Design the inner shell that holds the leaf basket of a pool skimmer. A pump under it draws 30 litres a minute, and all of that must pass the basket's mesh. Heights are from the base, radii from the axis, angles from the inlet.

The basket's wall is 89 to 90 in radius up to height 81, then flares to about 112 at 96. Its floor must rest at 45.2; it is flat out to radius 84.5, where its rounded corner begins, and the mesh in it ends at radius 78. Two keys, 1.6 thick, at 100° and 260°, reach radius 92 and down to 55; they should find their places from about 10° off.

The outer hull offers a lip of radius 115.5 between heights 95.1 and 97.3, inside a bore of 119.3. The lip has notches 22 wide, out to radius 117.2, at 0°, 120° and 240°, where trapped air must escape. The inlet chute arrives with its floor at 51, 132 wide. Below, a ring of inner radius 83.1 stands up to height 28 from the bowl.

Wet basket: about 4 N. Chlorinated water and sun. 30,000 a year.

The seat decides this part. A ring between radii 81 and 90 at height 45.2, flat from 83.5 to 89, carries the basket's floor outside its mesh and closes the way round it there; the two touch over 1 mm, from 83.5 to 84.5. From the seat a skirt runs down to 25, inside the bowl's ring, between the pump's side and the float chamber.

The skirt does not seal by its fit alone. It clears the ring by 0.35 mm all round, about 180 mm², and the notches for the keys go right through the wall into the float chamber, so with the gap open some of the pump's water would pass round the mesh. A 3 mm bead of neutral-cure silicone, laid along the ring's inner top edge before the shell is lowered, closes this gap. It takes 3.7 ml and a day to cure before the hull is wetted. It also ties the shell to the bowl: opening the hull for a repair tears the bead, and a new one must be laid.

Above the seat, a 2 mm wall follows the basket and flares to a ledge on the hull's lip. It is moulded in ASA, which stands the sun. Eight barbs under the ledge hold the lip by 0.5 mm. The core reaches them through slots in the ledge, so the mould needs no slides. Three slots 16 mm long let the air out, and a pair of small ribs beside each fits the lip's notches and stops the shell from turning.

The window for the chute is 130 mm wide at its sill. The notches for the keys open upward at 40° to each side, which turns the basket home from 12° off.

CAD program (CadQuery, mm):

```python
"""Middle shell."""

import math
import cadquery as cq

HULL_R, HEIGHT = 150, 145
SHUT_DRAFT = 3  # at windows and notches, where steel shuts on steel
CREST_Z = 100
LEDGE_IN, LEDGE_OUT, LEDGE_Z, MIDDLE_WALL = 113.2, 119, 99.3, 2
SEAT_R, SEAT_Z, MIDDLE_FOOT = 81, 45.2, 25
CUP_SKIN = [(LEDGE_IN, LEDGE_Z), (LEDGE_IN - 0.1, 93.2, 1), (90.6, 79.7, 2.5), (90, SEAT_Z, 1), (SEAT_R, SEAT_Z, 2.5), (SEAT_R - 0.3, MIDDLE_FOOT)]
SLOT_R, SLOT_W, SLOT_L, VENT_L = 116.2, 2, 5.5, 16
SLOT_ANGLES = [30 + 60 * k + side for k in range(6) for side in (-5, 5)]
BARB_ANGLES = SLOT_ANGLES[2:-2]  # none over the mouth
VENT_ANGLES = (0, 120, 240)
LIP_R, LIP_T, BARB = 115.5, 2.2, 0.5
LIP_Z = LEDGE_Z - MIDDLE_WALL - LIP_T
CLOCK_Z, CLOCK_T, CLOCK_OUT, CLOCK_VEE, CLOCK_PLAY = 55, 1.6, 92.2, 40, 0.4  # the basket's keys, and the half angle of their notches
CLOCK_ANGLES = (100, 260)  # uneven, so that the basket seats one way only
CHUTE_FLOOR = 51
CUP_WINDOW = (65, 67.1)  # half its width at the sill and under the ledge


def polar(r, angle):
    return (r * math.cos(math.radians(angle)), r * math.sin(math.radians(angle)))


def turned(body, angle):
    return body.rotate((0, 0, 0), (0, 0, 1), angle)


def lean(height, angle):
    return abs(height) * math.tan(math.radians(angle))


def profile(*points):
    """A half section through (radius, height) points; a third number rounds that corner."""
    sketch = cq.Sketch().polygon([point[:2] for point in (*points, points[0])])
    for r, z, *corner in points:
        if corner:
            sketch = sketch.reset().vertices(cq.selectors.NearestToPointSelector((r, z, 0))).fillet(corner[0])
    return sketch.reset()


def inset(skin, wall):
    """The line that runs one wall to the left of a skin."""
    points = [cq.Vector(p[0], p[1], 0) for p in skin]
    normals = [cq.Vector(a.y - b.y, b.x - a.x, 0).normalized() for a, b in zip(points, points[1:])]
    square = lambda p, n: (p.x + wall / n.x, p.y) if abs(n.x) > abs(n.y) else (p.x, p.y + wall / n.y)
    line = [square(points[0], normals[0])]
    for point, given, a, b in zip(points[1:], skin[1:], normals, normals[1:]):
        moved = point + (a + b) * (wall / (1 + a.dot(b)))
        line.append((moved.x, moved.y, *[max(corner - math.copysign(wall, a.cross(b).z), 0.5) for corner in given[2:]]))
    return [*line, square(points[-1], normals[-1])]


def post(d, foot, tip, draft):
    """A round core pin between two heights: d across at its tip, wider at its foot."""
    direction = cq.Vector(0, 0, math.copysign(1, tip - foot))
    return cq.Workplane(obj=cq.Solid.makeCone(d / 2 + lean(tip - foot, draft), d / 2, abs(tip - foot), cq.Vector(0, 0, foot), direction))


def rib(length, width, foot, tip, draft):
    """A rib along x between two heights, with these sizes at its tip."""
    grow = 2 * lean(tip - foot, draft)
    return (
        cq.Workplane("XY", origin=(0, 0, foot))
        .rect(length + grow, width + grow)
        .workplane(offset=tip - foot)
        .rect(length, width)
        .loft()
    )


def sector(inner, outer, start, end, z):
    """A piece of a ring between two angles, drawn at the height z."""
    middle = (start + end) / 2
    return (
        cq.Workplane("XY", origin=(0, 0, z))
        .moveTo(*polar(inner, start))
        .threePointArc(polar(inner, middle), polar(inner, end))
        .lineTo(*polar(outer, end))
        .threePointArc(polar(outer, middle), polar(outer, start))
        .close()
    )


def clock_notch():
    """A vee in the cup, which finds one of the basket's keys from 12 degrees off"""
    half, rise = CLOCK_T / 2 + CLOCK_PLAY, CUP_SKIN[2][1] + 3 - CLOCK_Z
    side = [(half, CLOCK_Z - 1), (half, CLOCK_Z + 2), (half + lean(rise - 2, CLOCK_VEE), CLOCK_Z + rise)]
    vee = cq.Workplane("YZ").polyline([*side, *[(-y, z) for y, z in side[::-1]]]).close().extrude(LEDGE_IN)
    return vee.intersect(post(2 * CLOCK_OUT + 0.6, CREST_Z, SEAT_Z, SHUT_DRAFT))


def cup_window():
    """Where the chute meets the cup"""
    sill, top = CUP_WINDOW
    channel = rib(HULL_R, 2 * sill, LIP_Z, CHUTE_FLOOR, SHUT_DRAFT).translate((HULL_R / 2 + 5, 0, 0))
    return channel.intersect(cq.Workplane("XY").box(4 * HULL_R, 2 * top, 2 * HEIGHT))


outside, under = inset(CUP_SKIN, MIDDLE_WALL), LEDGE_Z - MIDDLE_WALL
wall_r, catch_z = LEDGE_IN + MIDDLE_WALL, LIP_Z - 0.1

# The basket's floor shuts on the cup's seat, so that no water passes between the two
# A 3 mm bead of neutral-cure silicone, laid at assembly, seals the skirt in the bowl's ring
section = profile((*CUP_SKIN[0], 0.8), *CUP_SKIN[1:], *outside[:0:-1], (wall_r, under), (LEDGE_OUT, under), (LEDGE_OUT, LEDGE_Z, 0.4))
part = cq.Workplane("XZ").placeSketch(section).revolve(360, (0, 0, 0), (0, 1, 0))
part = part.cut(cup_window())
notch = clock_notch()
for angle in CLOCK_ANGLES:
    part = part.cut(turned(notch, angle))

# Keys beside each long slot
key = rib(2.2, 1.4, under, LIP_Z, 3)
for angle in VENT_ANGLES:
    for side in (-1, 1):
        part = part.union(turned(key.translate((wall_r, side * (VENT_L + 4) / 2, 0)), angle))

# Barbs under the short slots
barb = (
    cq.Workplane("XZ", origin=(0, SLOT_L / 2 - 1, 0))
    .polyline([(wall_r - 1, catch_z - 2.6), (wall_r - 0.2, catch_z - 2.6), (LIP_R + BARB, catch_z - 0.6), (LIP_R + BARB, catch_z), (wall_r - 1, catch_z)])
    .close()
    .extrude(SLOT_L - 2)
)
for angle in BARB_ANGLES:
    part = part.union(turned(barb, angle))

for angles, length in ((SLOT_ANGLES, SLOT_L), (VENT_ANGLES, VENT_L)):
    half = math.degrees(length / 2 / SLOT_R)
    for angle in angles:
        part = part.cut(sector(wall_r, wall_r + SLOT_W, angle - half, angle + half, under).extrude(MIDDLE_WALL))

result = part
```
